Design the axle that turns both drive wheels of a small floor toy, 100,000 a year. Measured from its middle, it carries two wheels whose hubs fill 8 to 13.7 mm on either side and a crown gear whose hub fills -8 to -2 mm, all with 1.92 mm bores and all to turn with it; it runs in 2.15 mm plastic bearings from about 14 to 15.3 mm on either side, between end stops at ±17.8 mm. It turns at 183 rpm, carries up to 2.8 N of weight, and takes 0.16 N m if a child jams the wheels.

The bearings and bores fix 2 mm for the ends. If one wheel takes the whole 160 N mm, the shear there is 16 x 160 / (π x 2³) = about 100 MPa, which steel carries and a moulded axle wouldn't.

Three parts must sit at exact places along the axle. A 3 mm shoulder from -2 to +8 mm sets them as they are pressed on. One wheel stops on its right end and the crown gear on its left, and the other wheel stops on the gear's hub. The gear's position sets its mesh, so it bears on steel directly.

Cold forming makes the axle from 3 mm wire without chips, which suits 100,000 a year. Both ends are extruded down to 2 mm. Heading the shoulder up from 2 mm wire would take 10 x 3² / 2² = 22.5 mm of it, 11 times its diameter, and the wire would buckle. The seats are knurled, so the plastic hubs are held against turning by more than friction. At 35 mm the axle ends about 0.3 mm short of each stop, and both ends are chamfered by 0.3 mm to lead into the bores.

CAD program (CadQuery, mm):

```python
"""Drive axle, along z from its left end at z = 0; its middle is at z = 17.5. The seats' knurl is left out, and they are drawn plain."""

import cadquery as cq

SHAFT_D = 2
SHOULDER_D = 3
WHEEL_X = 13.2
AXLE_L = 35
WHEEL_HUB = (-0.5, 5.2)
AXLE_SHOULDERS = (-2, WHEEL_X - WHEEL_HUB[1])

shoulder_start, shoulder_end = [AXLE_L / 2 + x for x in AXLE_SHOULDERS]

# chamfered at both ends; between its shoulders it is thicker
result = (
    cq.Workplane("XY")
    .circle(SHAFT_D / 2)
    .extrude(AXLE_L)
    .faces("<Z or >Z")
    .edges()
    .chamfer(0.3)
    .union(
        cq.Workplane("XY", origin=(0, 0, shoulder_start))
        .circle(SHOULDER_D / 2)
        .extrude(shoulder_end - shoulder_start)
    )
)
```
